Four uprights join the top and bottom of a benchtop plasma cleaner's frame and stand on its feet. Heights run from the upright's lower end.

- Foot: a plug 21 mm square sits centred inside the lower end, with an M10 nut under it.
- Heights 0 to 25.4 mm: two bottom rails, 25.4 mm square, butt against two adjoining sides, with all outer faces flush.
- Height 324.6 mm: underside of the top frame, of the same section and flush outside.
- Panel tabs with 28 mm legs sit in the corners of the adjoining panel openings, 1.9 mm behind the outer faces. The front right upright also takes a 120 mm ledge centred at height 175 mm.

The machine weighs 56 kg. On an uneven bench two diagonal feet may carry all of it, 275 N each. It stands in a dry laboratory. We need 800 uprights a year.

An upright here has to carry 275 N straight down and give the rails and tabs flat faces to be welded to. I saw it from S235 square tube, 25.4 mm outside with a 2 mm wall, and cut both ends square at 324.6 mm.

Strength does not set the wall. At the vent the section is about 172 mm², so the stress is at most 275 / 172 = 1.6 MPa. The foot plug sets it: a 2 mm wall leaves a 21.4 mm bore, 0.2 mm clear all round the 21 mm plug. A 3 mm wall would leave 19.4 mm and the plug would not go in.

The outside matches the rails, so the joints can be ground flush where the panels meet the frame. A 4 mm vent is drilled through one wall at mid-length. The upright is powder coated together with the finished frame, since coating it earlier would put paint in the welds.

The model, in CadQuery:

```python
"""Post, lying along x with its middle at the origin; its lower end is at x = -162.3."""

import cadquery as cq

HEIGHT = 350
TUBE, TUBE_R = 25.4, 3
TUBE_WALL, TUBE_VENT = 2, 4
POST_H = HEIGHT - TUBE

bore = (
    cq.Workplane("XY")
    .box(POST_H, TUBE - 2 * TUBE_WALL, TUBE - 2 * TUBE_WALL)
    .edges("|X")
    .fillet(TUBE_R - TUBE_WALL)
)
vent = cq.Workplane("XZ", origin=(0, TUBE / 2, 0)).circle(TUBE_VENT / 2).extrude(TUBE / 2)

tube = (
    cq.Workplane("XY")
    .box(POST_H, TUBE, TUBE)
    .edges("|X")
    .fillet(TUBE_R)
    .cut(bore)
    .cut(vent)
)

result = tube
```
